- Drive-end shield of a servo motor: holds the front bearing and seal, and joins the motor to a gearbox.
- Datum: z 0 at the gearbox's face, counting into the motor.
- Gearbox: 130 mm recess for a pilot 3.5 high; four M10 screws at x and y ±58.3; mating face 200 across.
- Motor housing: 126 mm bore, end face at z 11, M6 threads at x ±38, y ±62.
- Ball bearing 30 × 62 × 16 at z 11 to 27, fixed endwise both ways.
- Shaft seal 28 × 47 × 7 against gearbox oil, lip near z 0.
- Windings begin at z 36.
- Bearing load 3.2 kN radial, 0.7 kN axial.
- Water jets outside; -15 to 90 °C.
- Quantity: 400 a year, and the motor should be light.

To keep the motor light the shield is aluminium A356. It is sand cast at this number and turned from both sides, so that pilot, bearing seat and spigot share one axis.

An 11 mm disc, 200 mm across, takes the M10 screws. The M6 heads would meet the gearbox's face, so they are sunk 6.5 mm. A 9 mm spigot centres the motor housing and carries an O-ring groove 1.6 mm deep, for a 2 mm cord.

The bearing sits in a 78 mm hub, between a shoulder at z 11 and a retaining ring. The hub ends at z 32, 4 mm short of the windings. Round it the casting is pocketed to a 10.5 mm web, and six ribs tie the hub to the rim.

The seal's seat opens toward the gearbox, so the seal can be pressed in after bearing and shaft are in place.

The part in CadQuery (millimetres):

```python
"""Front shield."""

from math import hypot, sqrt
import cadquery as cq

EDGE = 0.5  # lead-in chamfer
SNUG = 0.01
PLAY = 0.04  # spigots
PILOT_PLAY = 0.1  # the motor's pilot is j6 in H7 by its standard; its recess is milled
STOCK = 3
FRONT_BEARING_D, FRONT_BEARING_WIDTH = 62, 16  # 6206
RING_62_GROOVE, RING_62_SLOT = 65, 2.15
DISC_D = 200
MOTOR_PILOT = 130
MOTOR_PILOT_HEIGHT = 3.5
MOTOR_CIRCLE = 165
MOTOR_THREAD = 10
MOTOR_SCREWS = [(a * MOTOR_CIRCLE / sqrt(8), b * MOTOR_CIRCLE / sqrt(8)) for a, b in ((1, 1), (-1, 1), (-1, -1), (1, -1))]
SHIELD_THICK = 11
SPIGOT_D = 126
SPIGOT_LENGTH = 9
O_GROOVE = (122.8, 2.8)
TIE_SCREWS = [(a * 38, b * 62) for a, b in ((1, 1), (-1, 1), (-1, -1), (1, -1))]
TIE_THREAD = 6
FRONT_SUNK = 6.5
HUB_D, HUB_END, LIP_D, MOTOR_SEAL = 78, 32, 43, (28, 47, 7)
FRONT_BEARING_Z, BEARING_RELIEF, RIBS, RIB_WIDTH, RIB_TOP, POCKET_D, POCKET_FLOOR = 11, 55, 6, 6, 16, 110, 7


def steps(start, *rest):
    """Cylinders (d, from, to) in a row, from the start and each one's (d, end)."""
    return [(d, z0, z1) for z0, (d, z1) in zip([start] + [z for _, z in rest], rest)]


CLEARANCE = {3: 3.4, 4: 4.5, 5: 5.5, 6: 6.6, 8: 9, 10: 11}
COUNTERBORE = {6: 11, 8: 14.5}


def contour(rows, inside=False, edge=EDGE):
    """The (r, z) line along a row of cylinders, its outer corners chamfered."""
    out, line = -1 if inside else 1, []
    for k, (d, z0, z1) in enumerate(rows):
        a, b = (min(edge, max(out * (d - rows[n][0]) / 2, 0) if 0 <= n < len(rows) else d) for n in (k - 1, k + 1))
        line += [(d / 2 - out * a, z0), (d / 2, z0 + a), (d / 2, z1 - b), (d / 2 - out * b, z1)]
    return [p for p, q in zip(line, [(-1, 0)] + line) if hypot(p[0] - q[0], p[1] - q[1]) > 1e-6]


SPIGOT_END = SHIELD_THICK + SPIGOT_LENGTH
FRONT_O_RING_Z = SHIELD_THICK + SPIGOT_LENGTH / 2
FRONT_OUTSIDE = steps(-MOTOR_PILOT_HEIGHT, (MOTOR_PILOT - PILOT_PLAY, 0), (DISC_D, SHIELD_THICK), (SPIGOT_D - PLAY, SPIGOT_END))
FRONT_BORES = steps(-MOTOR_PILOT_HEIGHT, (MOTOR_SEAL[1], MOTOR_SEAL[2] - MOTOR_PILOT_HEIGHT + 1), (LIP_D, FRONT_BEARING_Z - 3), (BEARING_RELIEF, FRONT_BEARING_Z), (FRONT_BEARING_D - SNUG, HUB_END))


def front_shield_casting():
    """Flange, spigot, hub and ribs as cast, parted at the flange's front."""
    nose, pilot, rim, spigot = -MOTOR_PILOT_HEIGHT - STOCK, MOTOR_PILOT / 2 + STOCK, DISC_D / 2 + STOCK, SPIGOT_D / 2 + STOCK
    hub, pocket, seat = HUB_D / 2, POCKET_D / 2, FRONT_BEARING_D / 2 - STOCK
    points = [
        (0, nose), (pilot, nose), (pilot + 3, -STOCK), (rim + 0.5, -STOCK),
        (rim, SHIELD_THICK + STOCK), (spigot + 1, SHIELD_THICK + STOCK),
        (spigot, SPIGOT_END + STOCK), (pocket + 1, SPIGOT_END + STOCK),
        (pocket, POCKET_FLOOR), (hub + 1.5, POCKET_FLOOR),
        (hub, HUB_END + STOCK), (seat, HUB_END + STOCK),
        (seat - 1, FRONT_BEARING_Z + STOCK), (0, FRONT_BEARING_Z + STOCK),
    ]
    section = (
        cq.Sketch()
        .polygon(points + points[:1])
        .vertices(cq.selectors.BoxSelector((1, nose + 1, -1), (rim - 1, SPIGOT_END, 1)))
        .fillet(3)
    )
    casting = cq.Workplane("XZ").placeSketch(section).revolve(360, (0, 0, 0), (0, 1, 0))
    rib = (
        cq.Workplane("YZ", origin=(hub - 2, 0, (POCKET_FLOOR - 1 + RIB_TOP) / 2))
        .placeSketch(cq.Sketch().trapezoid(RIB_WIDTH + 1, RIB_TOP - POCKET_FLOOR + 1, 86))
        .extrude(pocket - hub + 5)
    )
    for k in range(RIBS):
        casting = casting.union(rib.rotate((0, 0, 0), (0, 0, 1), 360 * (k + 0.5) / RIBS))
    return casting


machined = (
    cq.Workplane("XZ")
    .polyline(contour(FRONT_OUTSIDE) + [(POCKET_D / 2 - 5, SPIGOT_END), (POCKET_D / 2 - 5, HUB_END)] + contour(FRONT_BORES, True)[::-1])
    .close()
    .revolve(360, (0, 0, 0), (0, 1, 0))
)
o_groove = (
    cq.Workplane("XY", origin=(0, 0, FRONT_O_RING_Z))
    .circle(DISC_D / 2)
    .circle(O_GROOVE[0] / 2)
    .extrude(O_GROOVE[1] / 2, both=True)
)
ring_slot = (
    cq.Workplane("XY", origin=(0, 0, FRONT_BEARING_Z + FRONT_BEARING_WIDTH))
    .circle(RING_62_GROOVE / 2)
    .extrude(RING_62_SLOT)
)

shield = front_shield_casting().intersect(machined).cut(o_groove).cut(ring_slot)
shield = (
    shield.copyWorkplane(cq.Workplane("XY", origin=(0, 0, SHIELD_THICK)))
    .pushPoints(MOTOR_SCREWS)
    .hole(CLEARANCE[MOTOR_THREAD])
)
shield = (
    shield.copyWorkplane(cq.Workplane(cq.Plane((0, 0, 0), (1, 0, 0), (0, 0, -1))))
    .pushPoints(TIE_SCREWS)
    .cboreHole(CLEARANCE[TIE_THREAD], COUNTERBORE[TIE_THREAD], FRONT_SUNK)
)

result = shield
```
